A classroom robot's frame is closed at each end by a panel that joins its two side channels and gives customers a place for a charging socket (8 mm hole), a switch (6 mm hole) and sensors on M3 screws. Taking the middle of the panel's outer face as datum, the channels are 34.66 mm high, centred on it, with outer faces at x ±70.5; M3 screws enter their top and bottom flanges at x ±64.5, 17 mm behind the face, the channels' walls will be trimmed to suit the panel, floor and top plates begin 20.8 mm behind the face, and tyres start at x ±74. It may push against an obstacle with 9 N, pupils handle its edges, motor leads are tied down along its lower rear edge, and the yearly need is 4,000.

Joining the channels calls for flanges above and below them; the socket, switch and sensors call for an upright face between. One strip of 1.52 mm 5052-H32 does both, laser cut with four bends at an inside radius equal to the thickness.

The panel is 141 mm wide, flush with the channels, and 38 mm high, which leaves 0.3 mm of play over them. That alone is too little: an error of 1° at a bend beside the face moves the flange's end 0.36 mm, and the panel may not slide on. Both these bends are therefore made 1° open, at 59° instead of 60°, for 0.3 + 2 × 0.36 = 1.0 mm of play at the mouth; if both come out 1° too far closed, 0.3 mm is left. The corner screws then draw the flanges onto the channels. The model shows the flanges parallel, still with the 0.3 mm of play. Its flanges end 20.5 mm behind the face, 0.3 mm short of the plates. A 30° slope joins each flange to the face, and the folded section is stiff across the width.

The corner holes are 3.6 mm for M3, to take up bending error. Seven 3.2 mm holes in each flange serve add-ons and cable ties, and nine more stand in the upper slope. In the face, rings of 3.2 mm holes surround one 8 mm and two 6 mm holes. All three rings come within 1 mm of the bends, so holes there are drilled after bending. Holes of 3 mm would leave the sensors' M3 screws no clearance, so all 18, with the two between the rings, are 3.2 mm. The flanges' free corners are cut 3.5 mm and rounded for hands. Laser and drill leave sharp edges, so the blank is deburred on both sides before bending, and the drilled holes on both sides after drilling.

The model, in build123d:

```python
"""End panel. Origin in the middle of the upright face; the flanges point to -y."""

import math
from build123d import *

SHEET = 1.52  # stock gauge
BEND_R = SHEET
FRAME_W, FRAME_L, FRAME_H = 141, 192, 38
OPENING_L = 151
SLOPE_RUN, SLOPE_ANGLE = 11.5, 30
SLOPE_DROP = SLOPE_RUN * math.tan(math.radians(SLOPE_ANGLE))
FLANGE_CORNER, FLANGE_CORNER_R = 3.5, 2  # a chamfer with blended ends
SEAM = 0.3
HOLE_D = 3.2
FRAME_BOLT_HOLE_D = 3.6
BOLT_X = 64.5
CORNER_BOLT_Y = 79
FLANGE_HOLES, FLANGE_PITCH, FLANGE_HOLE_Y = 7, 18, 80
SLOPE_HOLES, SLOPE_PITCH, SLOPE_HOLE_FROM_EDGE = 9, 15, 6.5
FACE_HOLE_D, CLUSTER_R = 3.2, 8.25  # clears the sensors' M3 screws
CLUSTERS = [(-44.5, 6, 4), (0, 8, 8), (44.5, 6, 4)]  # place, middle hole, holes round it
SINGLE_HOLE_X = 18.3


def tan(degrees):
    return math.tan(math.radians(degrees))


def polar(r, angle):
    return (r * math.cos(angle), r * math.sin(angle))


def face_holes():
    """Place and diameter of each hole in an end panel's upright face."""
    holes = [(x, 0, FACE_HOLE_D) for x in (-SINGLE_HOLE_X, SINGLE_HOLE_X)]
    for x, middle_d, count in CLUSTERS:
        holes.append((x, 0, middle_d))
        ring = [polar(CLUSTER_R, k * math.tau / count) for k in range(count)]
        holes += [(x + dx, dz, FACE_HOLE_D) for dx, dz in ring]
    return holes


# Drawn with parallel flanges; both bends beside the face are made 1 degree open, at 59 instead of 60
# All cut edges and drilled holes are deburred, which isn't drawn
top, depth = FRAME_H / 2, (FRAME_L - OPENING_L) / 2
upper = [(-depth, top), (-SLOPE_RUN, top), (0, top - SLOPE_DROP)]
slope = Plane((0, -SLOPE_RUN, top), x_dir=(1, 0, 0), z_dir=(0, tan(SLOPE_ANGLE), 1))
with BuildPart() as panel:
    with BuildSketch(Plane.YZ):
        with BuildLine():
            FilletPolyline(*upper, *[(y, -z) for y, z in reversed(upper)], radius=BEND_R + SHEET)
            offset(amount=SHEET, side=Side.RIGHT)
        make_face()
    extrude(amount=FRAME_W / 2, both=True)
    chamfer(panel.edges().filter_by(Axis.Z).group_by(Axis.Y)[0], FLANGE_CORNER)
    fillet(panel.edges().filter_by(Axis.Z).filter_by_position(Axis.Y, -FRAME_L, FLANGE_CORNER + SEAM - depth), FLANGE_CORNER_R)
    with BuildSketch(Plane.XY):
        with Locations((0, FLANGE_HOLE_Y - FRAME_L / 2)), GridLocations(FLANGE_PITCH, 0, FLANGE_HOLES, 1):
            Circle(HOLE_D / 2)
        with Locations((0, CORNER_BOLT_Y - FRAME_L / 2)), GridLocations(2 * BOLT_X, 0, 2, 1):
            Circle(FRAME_BOLT_HOLE_D / 2)
    extrude(amount=top, both=True, mode=Mode.SUBTRACT)
    with BuildSketch(slope):
        with Locations((0, SLOPE_HOLE_FROM_EDGE)), GridLocations(SLOPE_PITCH, 0, SLOPE_HOLES, 1):
            Circle(HOLE_D / 2)
    extrude(amount=-2 * SHEET, mode=Mode.SUBTRACT)
    with BuildSketch(Plane.XZ):
        for x, z, d in face_holes():
            with Locations((x, z)):
                Circle(d / 2)
    extrude(amount=2 * SHEET, mode=Mode.SUBTRACT)

result = panel.part
```
